The thumb of a robotic hand is bent by a screw that pulls a nut toward its motor housing. This piece closes the housing's front, takes the screw's pull and steadies the screw.

Distances run along the screw from the housing's pivot:
- The housing has a flat web at 24.3 mm, and an M11 × 0.5 thread from 25.1 to 28.7 mm, cut with a tap that has two pitches of lead.
- Inside lie a thrust bearing 9 × 4 mm on the web, the screw's collar 8 × 3 mm, a second such bearing, and a picked shim 8 mm across, nominally 0.2 mm. Leave 0.02 mm of end play.
- The screw is M4 and passes out through the front. From the collar up to 37 mm its shank is plain, 4 mm thick; the thread starts there.
- The nut comes back to 37.6 mm.
- Pull 168 N, 198 N peak.
- It must come out again for service.
- 150 a year.

Bearings on both sides of a collar need a closed room of fixed length. A screwed-in cup makes that room, and its end wall can be the screw's bush, so phosphor bronze is the choice. It is turned from bar.

The rim seats on the web at 24.3 mm. The room's depth is then set by the cup itself, not by how hard it is tightened, and the shim trims the rest. The floor lies at 35.52 mm, which leaves 0.02 mm of play.

The bore is 9.2 mm for the 9 mm bearings. The end wall is 1.5 mm thick with a 4.03 mm hole for the screw. The front ends at 37 mm, 0.6 mm short of the nut.

The thread starts 2.1 mm above the rim. A plain pilot below it clears the tap's unfinished turns, which would otherwise keep the rim off its seat.

At the thread's root, 198 N / 18 mm² makes 11 MPa. Two 1.5 mm holes take a pin spanner.

CAD program (CadQuery, mm):

```python
"""Thumb nose."""

import cadquery as cq

RUN = 0.03
PITCH = {1.6: 0.35, 2: 0.4, 2.5: 0.45, 3: 0.5, 4: 0.7, 8: 1, 10: 0.5, 11: 0.5}
THRUST_T = 4
THRUST_ROOM = 9.2
SHIM_T = 0.2
END_PLAY = 0.02
KEY_AT = 3.6
KEY_D = 1.5
SCREW_M = 4
THUMB_WEB = 24.3
THUMB_COLLAR_T = 3
THUMB_COLLAR = THUMB_WEB + THRUST_T
THUMB_THRUST = THUMB_COLLAR + THUMB_COLLAR_T
NOSE_M = 11
NOSE_END = 37
NOSE_FLOOR = THUMB_THRUST + THRUST_T + SHIM_T + END_PLAY
NOSE_PILOT = 2.1


def spun(profile):
    """A half section (radius, z), turned about z."""
    return cq.Workplane("XZ").polyline(profile).close().revolve(360, (0, 0), (0, 1))


r, pilot, floor = NOSE_M / 2, (NOSE_M - PITCH[NOSE_M]) / 2 - 0.1, NOSE_FLOOR
nose = spun([(THRUST_ROOM / 2, THUMB_WEB), (pilot, THUMB_WEB), (pilot, THUMB_WEB + NOSE_PILOT - 0.35), (r, THUMB_WEB + NOSE_PILOT), (r, NOSE_END - 0.8), (r - 0.8, NOSE_END),
             ((SCREW_M + RUN) / 2, NOSE_END), ((SCREW_M + RUN) / 2, floor), (THRUST_ROOM / 2, floor)])
nose = (
    nose.copyWorkplane(cq.Workplane("XY", origin=(0, 0, NOSE_END)))
    .pushPoints([(-KEY_AT, 0), (KEY_AT, 0)])
    .hole(KEY_D, NOSE_END - floor)
)

result = nose
```
